The shoulder-lift hinge of an arm exoskeleton needs a wheel round which a 1 mm wire rope can turn the arm through 111°, from 16° below level to 95° above it, with up to 100 N at either end; the sheaths end 16 mm each side of the lift axis. The wheel is clamped between two 5 mm cheeks whose inner faces are 10 mm apart: at 12.5 mm from the axis, M2 screws reach 3 mm past the front cheek at 0° and 180°, and M2.5 screws 5 mm past the rear one at 90° and 270°; 0° points out along the arm, and 90° upward when the arm is level. A spacer with a 10.5 mm collar runs along the axis and must stay within 0.3 mm of it until its shaft is pressed in; a turntable lies 28 mm below the axis, and two wheels are needed a year for indoor use.

The wheel is also the distance piece between the cheeks, so it is 10 mm wide although the rope needs only a 2 mm groove. At 32 mm across, with a groove 1.2 mm deep, the rope runs 15.3 mm from the axis, close to the sheaths' 16 mm. Its torque is 100 N × 15.3 mm = 1.5 N m.

The 11 mm bore leaves the spacer's collar 0.25 mm all round, which keeps it near the axis for the shaft. The M2.5 threads go right through; the M2 ones are blind, 4.8 mm deep. At 12.5 mm radius the larger threads still leave 1 mm of metal under the groove. A radial pocket at 45°, between the screws, is the rope's anchor: 3.2 mm across and 2.5 mm deep from the rim, it takes a 3 mm ball crimped on the middle of the rope. It stays between 29° and 140° from level, on the upper half of the wheel, where the rope always lies. A plain 1.5 mm hole would not hold the rope, which is pulled at both ends: doubled, the rope is 2 mm wide and does not go in, and nothing stops a single strand from slipping. The ball is too wide to leave the pocket along the 2 mm groove. It stands 0.7 mm out of the rim, on the side away from the turntable.

Aluminium 6061-T6 is ample for this torque and light on the arm. The wheel is turned from bar, then cross-drilled and tapped.

The model, in CadQuery:

```python
"""Lift pulley."""

import cadquery as cq

LEAD_IN = 0.3
PITCH = {2: 0.4, 2.5: 0.45, 3: 0.5, 4: 0.7, 6: 0.75}  # ISO 261, by thread size; M6 is a fine thread
LIP = {4: 7.5, 6: 11, 8: 14}  # clearance bore, by shaft diameter
NIPPLE_D = 3.2  # pocket for the 3 mm ball crimped on the rope
ROPE_GROOVE = 2
LIFT_PULLEY_D, LIFT_PULLEY_W, LIFT_PCD = 32, 10, 25


def rope_groove(diameter, z, depth=1.2):
    return (
        cq.Workplane("XY", origin=(0, 0, z - ROPE_GROOVE / 2))
        .circle(diameter / 2 + 0.5)
        .circle(diameter / 2 - depth)
        .extrude(ROPE_GROOVE)
    )


def pulley_blank(diameter, width, bore):
    return (
        cq.Workplane("XY")
        .circle(diameter / 2)
        .circle(bore / 2)
        .extrude(width)
        .faces(">Z")
        .edges(cq.selectors.RadiusNthSelector(0))
        .chamfer(LEAD_IN)
        .cut(rope_groove(diameter, width / 2))
    )


def blind_tap(size, depth):
    """A tapped hole going up from the origin, ending in the drill's point."""
    core = size - PITCH[size]
    core_depth = depth + 2 * PITCH[size]
    return (
        cq.Workplane("XZ")
        .polyline([
            (0, 0),
            (size / 2, 0),
            (size / 2, depth),
            (core / 2, depth),
            (core / 2, core_depth),
            (0, core_depth + 0.3 * core),
        ])
        .close()
        .revolve(360, (0, 0, 0), (0, 1, 0))
    )


part = (
    pulley_blank(LIFT_PULLEY_D, LIFT_PULLEY_W, LIP[6])
    .faces(">Z")
    .workplane(origin=(0, 0, LIFT_PULLEY_W))
    .pushPoints([(0, LIFT_PCD / 2), (0, -LIFT_PCD / 2)])
    .hole(2.5)
)

tapped = blind_tap(2, 4.8)
for x in (LIFT_PCD / 2, -LIFT_PCD / 2):
    part = part.cut(tapped.translate((x, 0, 0)))

# rope anchor
anchor = (
    cq.Workplane("XY", origin=(LIFT_PULLEY_D / 2, 0, LIFT_PULLEY_W / 2))
    .polyline([(0, 0), (0, NIPPLE_D / 2), (-2.5, NIPPLE_D / 2), (-2.5 - 0.3 * NIPPLE_D, 0)])
    .close()
    .revolve(360, (0, 0, 0), (1, 0, 0))
    .rotate((0, 0, 0), (0, 0, 1), 45)
)

result = part.cut(anchor)
```
